A gas spring that lifts a hollow aluminium lid pushes with 150 N on a ball, and the ball's stud needs an anchor on the lid's 2 mm rear wall, which can be reached from outside. From the ball's centre, the wall's inner face lies 16 mm to the rear, the lid's side sheet lies 25 mm outboard, and the stud points outboard with its seat at 9 mm, followed by 10 mm of M6 thread. In the lid's own frame the push turns from 27 degrees above straight rearward, with the lid shut, to straight upward with the lid open; 300 anchors are needed a year.

The push acts beside the anchor, so it tries to turn it as well as move it. A plain aluminium block, laser-cut from 15 mm plate, is stiff enough and light. It fills the space from the stud's seat at 9 mm to 24 mm, 1 mm short of the side sheet.

The M6 hole goes straight through, so the stud's 10 mm of thread is fully held.

With the lid shut, 134 N presses rearward, 9 mm outside the block's edge. That prises on the two M5 screws with 134 x 9 / 7.5 = 161 N in all, which is little for them. With the lid open, the push runs up along the wall and twists the block. The screws therefore sit 30 mm apart, one above and one below the stud, and the block is 44 mm tall.

It is 26 mm deep, from the wall to 10 mm in front of the ball's centre. That leaves 7 mm of metal in front of the M6 hole.

The model, in build123d:

```python
"""Strut block. The origin lies on the stud's axis, midway through the block, 16.5 mm outboard of the ball's centre; y points to the rear and z up."""

from build123d import *

UP = (0, 0, 1)
RIGHT = (1, 0, 0)
REAR = (0, 1, 0)
LID_R = 18
PAN_T = 2
PIVOT_T = 15
ANCHOR_SCREWS = (-15, 15)


def at(point, way, across=None):
    return Plane(point, x_dir=across, z_dir=way).location


def holes(points, d, deep, way=UP):
    """Holes in the piece in hand, to that depth on both sides of each point."""
    with Locations(*[at(p, way) for p in points]):
        Cylinder(d / 2, 2 * deep, mode=Mode.SUBTRACT)


back = LID_R - PAN_T
with BuildPart() as block:
    with BuildSketch(Plane.YZ):
        with Locations((back, 0)):
            RectangleRounded(26, 44, 2, align=(Align.MAX, Align.CENTER))
    extrude(amount=PIVOT_T / 2, both=True)
    holes([(0, 0, 0)], 6, PIVOT_T, RIGHT)
    holes([(0, back, z) for z in ANCHOR_SCREWS], 5, 15, REAR)

result = block.part
```
